A floating drone is driven by four small flooded motors. Two of them need a left-handed propeller, which is this part: 8,000 a year.

Datum is the front face of the motor's rotating bell, measured backward along the axis. The bell is 16.2 mm across and 13 mm long. It has two M2 threads, 2 mm deep, at 4.6 mm from the axis on opposite sides; the screws are M2 x 4 with 4 mm heads. A fixed guard surrounds the propeller, with a bore of 42.8 mm at 5.5 mm behind the datum. Its spokes begin 12.5 mm behind the datum. Ahead, 15 mm are free for the nose, and there is room to draw the propeller off forward.

The motor gives 0.02 N·m at 5,000 rpm, 0.035 N·m at peak, and runs both ways. Expect about 2 N of thrust, 3.5 N at peak. The water carries weed and grit. A shop must be able to change the propeller with a screwdriver.

Thin blades that meet weed and grit call for a stiff, tough plastic: PA6 with 30% glass, injection moulded. Seen along the axis the three blades don't overlap, so the mould can open that way. Between the blades its front half shapes the hub, which widens backward by 0.6°. Behind each blade only the rear half can shape it, and there the same taper would make an undercut of up to 0.09 mm. So the hub's outside behind each blade narrows backward by 0.5° instead, down to the rim's radius of 9.65 mm; this adds at most 0.17 mm of plastic there. The sides of these heels lean 5°, so that the halves of the mould don't rub where they close on each other.

The hub is a cup that slides 11.5 mm over the bell and centres on it with 0.05 mm of gap at the bottom. It ends 1 mm short of the spokes. Two screws pass a 2 mm floor, which leaves 2 mm of thread in the bell. A pointed nose closes the front, and pockets from behind core it out.

The blades reach a radius of 20.8 mm, 0.65 mm from the guard. Their slope falls from 35° at the root to 19° at the tip, a pitch of about 40 mm all along. Square to their faces they thin from 1.6 to 1.2 mm, which is 1.9 to 1.3 mm along the axis. At peak a blade carries 3.5 / 3 = 1.2 N about 6 mm outside the hub, roughly 3 MPa at the root.

The model, in build123d:

```python
"""Left propeller. Z points backward along the axis, and the datum, the front face of the motor's bell, lies at z = -8."""

import math
from build123d import *

DRAFT = 0.7
HUB_R = 9.5
MOTOR_FRONT = -8
PROP_SCREW_R = 4.6
PROP_SEAT = -10
BLADE = [(8.6, 0, 8.6, 6, 1.9), (14.5, 0.6, 8.2, 3.6, 1.6), (20.2, 2, 5.6, 1.9, 1.3)]  # radius, sweep, width, rise, thickness along Z
BLADE_Z, BLADE_TURNS = -2.5, (25, 145, 265)
CUT = Mode.SUBTRACT
FLIP = Rot(180, 0, 0)
ON_BASE = (Align.CENTER, Align.CENTER, Align.MIN)


def slope(degrees):
    return math.tan(math.radians(degrees))


def post(d, z0, z1, draft=0.0, mode=Mode.ADD):
    """A round boss or hole at each active location: d across at z0, narrowing by the draft toward z1."""
    height = abs(z1 - z0)
    with Locations(Pos(0, 0, z0) * (FLIP if z1 < z0 else Pos())):
        if draft:
            Cone(d / 2, d / 2 - height * slope(draft), height, align=ON_BASE, mode=mode)
        else:
            Cylinder(d / 2, height, align=ON_BASE, mode=mode)


def spun(*points, mode=Mode.ADD):
    """Revolves (radius, z) corners about Z. A list in place of a corner is a smooth curve from the corner before it."""
    edges, here = [], Vector(points[0][0], 0, points[0][1])
    for step in (*points[1:], points[0]):
        run = [Vector(r, 0, z) for r, z in (step if isinstance(step, list) else [step])]
        if (run[-1] - here).length > 1e-6:
            edges.append(Edge.make_line(here, run[0]) if len(run) == 1 else Edge.make_three_point_arc(here, *run) if len(run) == 2 else Edge.make_spline([here, *run]))
        here = run[-1]
    add(Solid.revolve(Face(Wire(edges)), 360, Axis.Z), mode=mode)


def blade_line(row, hand, reach):
    """Points across a blade at one radius, from -reach to reach of its half width."""
    radius, sweep, width, rise, _ = row
    return [Vector(radius, hand * (sweep + f * width / 2), BLADE_Z + f * rise / 2) for f in (-reach, 0, reach)]


hand = -1

wires = []
for row in BLADE:
    (a, middle, b), edge, crown = blade_line(row, hand, 1), Vector(0, 0, 0.4), Vector(0, 0, row[4] / 2)
    wires.append(Wire([Edge.make_three_point_arc(a + edge, middle + crown, b + edge), Edge.make_line(b + edge, b - edge),
                       Edge.make_three_point_arc(b - edge, middle - crown, a - edge), Edge.make_line(a - edge, a + edge)]))
blade = Solid.make_loft(wires)

# The mould's rear half shapes the hub behind each blade, so a heel narrows backward there. It is a little wider than the blade, and its sides lean where the mould's halves meet.
(a, _, b), lean = blade_line(BLADE[0], hand, 1.02), hand * slope(5)
corners = [(a.Y, a.Z), (b.Y, b.Z), (b.Y + lean * (3.5 - b.Z), 3.5), (a.Y - lean * (3.5 - a.Z), 3.5)]
with BuildPart() as heel:
    add(Solid.extrude(Face(Wire.make_polygon([Vector(7, y, z) for y, z in corners])), (3, 0, 0)))
    post(2 * (HUB_R + 0.15), 3.5, MOTOR_FRONT, -0.5, Mode.INTERSECT)
with BuildPart() as prop:
    spun((0, 3.5), (HUB_R + 0.15, 3.5), (HUB_R + 0.03, MOTOR_FRONT), [(7.8, -12), (4.6, -16.8), (1, -20.8)], (0, -20.8))
    add([heel.part.rotate(Axis.Z, turn) for turn in BLADE_TURNS])
    add([blade.rotate(Axis.Z, turn) for turn in BLADE_TURNS])
    post(16.3, MOTOR_FRONT, 3.5, -0.55, CUT)
    with PolarLocations(PROP_SCREW_R, 2):
        post(4.2, PROP_SEAT, -22, -DRAFT, CUT)
        post(2.2, MOTOR_FRONT, PROP_SEAT, mode=CUT)
    post(2.6, MOTOR_FRONT, -17.5, 1, CUT)
    with PolarLocations(PROP_SCREW_R, 2, 90):
        post(4.2, MOTOR_FRONT, MOTOR_FRONT - 4, 6, CUT)

result = prop.part
```
